- Turns a pushrod's pull into movement of a drone's aileron, elevator or rudder. One pattern serves all six places.
- Datum: the hinge axis and the surface's middle plane.
- Surface: cedar wedge, 60 mm chord. Its face slopes at 8 degrees to the middle plane and is 6.4 mm from it at 20 mm behind the hinge.
- Pushrod: ball link on an M3 screw, 24 mm from the hinge, square to the middle plane, to match the servo's 24 mm arm. The ball's middle lies 3 mm beside the horn's eye.
- Fixing: two 2.9 mm thread-forming screws from the far side, 20 mm behind the hinge and 14 mm apart, ending 12.5 mm from the middle plane.
- Load at the ball, square to the lever: 31 N in flight, either way; 133 N if the surface jams.
- 180 a year.

The eye must stand exactly opposite the hinge, but the screws need wood 20 mm behind it. So the arm leans forward from its foot. With both levers at 24 mm, servo and surface turn alike.

The foot, 22 x 24 mm, is a wedge: sloped against the cedar, level outside. The screws bite about 6 mm into it through 2.3 mm pilots. The arm is 6 mm thick, flush with the eye, and nearly 10 wide. At 31 N, bending in its plane, the sideways bending from the offset ball and the pull add up to about 7 MPa, a seventh of what PA12 stands. A jammed surface at 133 N brings about 29 MPa, against the 48 that PA12 stands. An arm of only 4 mm would see about 52 MPa then and could break; the surface would hang loose in flight.

The eye's 6 mm also take a heat-set M3 insert, because the ball's screw would loosen in bare nylon.

Printing from powder gives slope, arm and eye in one piece without a mould.

CAD program (CadQuery, mm):

```python
"""Horn."""

import math
import cadquery as cq

WEDGE_ANGLE = 8
EDGE_T = 1.6
FLAP_CHORD = 60
HORN_X = -20
HORN_W = 22
HORN_FOOT = 13
HORN_SCREW_Y = 7
HORN_EYE_T = 6  # the arm is as thick, to stand a jammed surface
LEVER = 24  # every servo arm, horn and lever
PILOT = 2.3


def tan(angle):
    return math.tan(math.radians(angle))


def flap_half(x):
    """Half the thickness of the wedge at x ahead of a hinge."""
    return EDGE_T / 2 + (FLAP_CHORD + x) * tan(WEDGE_ANGLE)


def horn_wedge(side, level, hole):
    """A plate that lies on a control surface's slope and ends level."""
    x0, x1 = HORN_X - HORN_W / 2, HORN_X + HORN_W / 2
    holes = (
        cq.Workplane("XY")
        .pushPoints([(HORN_X, HORN_SCREW_Y), (HORN_X, -HORN_SCREW_Y)])
        .circle(hole / 2)
        .extrude(20, both=True)
    )
    return (
        cq.Workplane("XZ")
        .polyline([(x, side * z) for x, z in ((x0, flap_half(x0)), (x1, flap_half(x1)), (x1, level), (x0, level))])
        .close()
        .extrude(HORN_W / 2 + 1, both=True)
        .edges("|Z")
        .fillet(4)
        .cut(holes)
    )


arm = (
    cq.Workplane("XZ")
    .polyline([
        (HORN_X - HORN_W / 2 + 1, -HORN_FOOT + 1),
        (-1.5, -LEVER - 4.2),
        (3.2, -LEVER + 3.1),
        (HORN_X + HORN_W / 2 - 1, -HORN_FOOT + 1),
    ])
    .close()
    .extrude(HORN_EYE_T / 2, both=True)
)
eye = cq.Workplane("XZ", origin=(0, 0, -LEVER))

horn = (
    horn_wedge(-1, HORN_FOOT, PILOT)
    .union(arm)
    .union(eye.circle(4.8).extrude(HORN_EYE_T / 2, both=True))
    .cut(eye.circle(2).extrude(HORN_EYE_T, both=True))  # for a heat-set insert M3
)

result = horn
```
